- Upper or lower half of an oven chamber, 460 wide and 350 high inside. The two halves meet at mid-height.
- Datum: the front face of the door frame.
- Frame: 1 mm sheet with an opening of 462.2 x 352.2 mm. The chamber's edge must stand 6 mm out in front of it, where the door gasket is pushed on.
- Back wall: a pan that fits inside the halves. Its face is 425 mm behind the datum and its rim ends at 437.
- All joints are welded and must hold water.
- Outside: a 25 mm wool blanket all round.
- Up to 300 °C, steam, salt and fat; wiped by hand.
- Needed: 4,000 a year, two per oven.

Steam, salt and 300 °C call for stainless 304. The frame's opening leaves 1.1 mm a side outside the 460 mm, so 0.8 mm sheet fits with 0.3 mm of play.

A closed four-sided tube is awkward to fold, since the last bend traps the tool. A U comes off the press brake freely, and one shape serves as top and bottom: 4,000 from a single laser program.

At mid-height each side turns outward in a 12 mm flange. The flanges lie face to face, so seam-welding wheels can run along them from outside, and they disappear inside the 25 mm of wool.

The flanges start 7 mm behind the front edge. They butt against the back of the frame, and that sets the 6 mm edge for the gasket without a fixture. At the rear the half runs to 437 mm, level with the rim of the back pan, which gives the wheels a flat lap of about 10 mm there too.

At the front the flanges go, and their bends with them, which takes 2.4 mm off the top of each side. With no more than that, the joined halves would leave a gap 4.8 mm high and 7 mm long on the left and right, six times the sheet's thickness and too wide for a plain TIG bead. So the sides reach mid-height there too, as flat tabs 2.4 mm high and 6.8 mm long, parted from the flange's bend by a 0.2 mm laser slit. The tabs of the two halves butt, and TIG closes joint and slit. The bead is ground flush before the frame goes on, since the frame passes over it with 0.3 mm of play and the gasket grips the same edge.

CAD program (CadQuery, mm):

```python
"""Chamber half, drawn as the lower one. The datum, the door frame's front face, is at y = 55; z = 0 is mid-height."""

import cadquery as cq

THIN = 0.8
T = 1
FRAME_Y = 55
CHAMBER_W = 460
CHAMBER_H = 350
WALL_X = CHAMBER_W / 2
LIP = 6
SEAM_W = 12
BACK_Y = 480
SLIT = 0.2

x, z = WALL_X + THIN, CHAMBER_H / 2 + THIN
front, back = FRAME_Y - LIP, BACK_Y + SEAM_W

profile = [
    (-x - SEAM_W, -THIN),
    (-x, -THIN),
    (-x, -z),
    (x, -z),
    (x, -THIN),
    (x + SEAM_W, -THIN),
    (x + SEAM_W, 0),
    (x - THIN, 0),
    (x - THIN, -z + THIN),
    (-x + THIN, -z + THIN),
    (-x + THIN, 0),
    (-x - SEAM_W, 0),
]


def at_bend(edge):
    """Whether a lengthwise edge lies at a bend, not at the rim of a seam."""
    return abs(edge.Center().x) < x + SEAM_W / 2


# The folded section, with the inside of its bends rounded first, then the outside
half = (
    cq.Workplane("XZ", origin=(0, front, 0))
    .polyline(profile)
    .close()
    .extrude(front - back)
    .edges("|Y exc (<Z or >Z)")
    .filter(at_bend)
    .fillet(THIN)
    .edges("|Y and (<Z or >Z)")
    .filter(at_bend)
    .fillet(2 * THIN)
)

# The flanges start at the frame's back; the cut takes them off in front of it, with their bends
notch = cq.Workplane("XY", origin=(0, front, -3 * THIN)).box(
    2 * (x + SEAM_W), LIP + T, 3 * THIN, centered=(True, False, False)
)

# Flat tabs bring the sides up to mid-height there, parted from the bends by a slit that TIG closes
tabs = (
    cq.Workplane("XY", origin=(0, front, -3 * THIN))
    .pushPoints([(-x + THIN / 2, 0), (x - THIN / 2, 0)])
    .box(THIN, LIP + T - SLIT, 3 * THIN, centered=(True, False, False))
)

result = half.cut(notch).union(tabs)
```
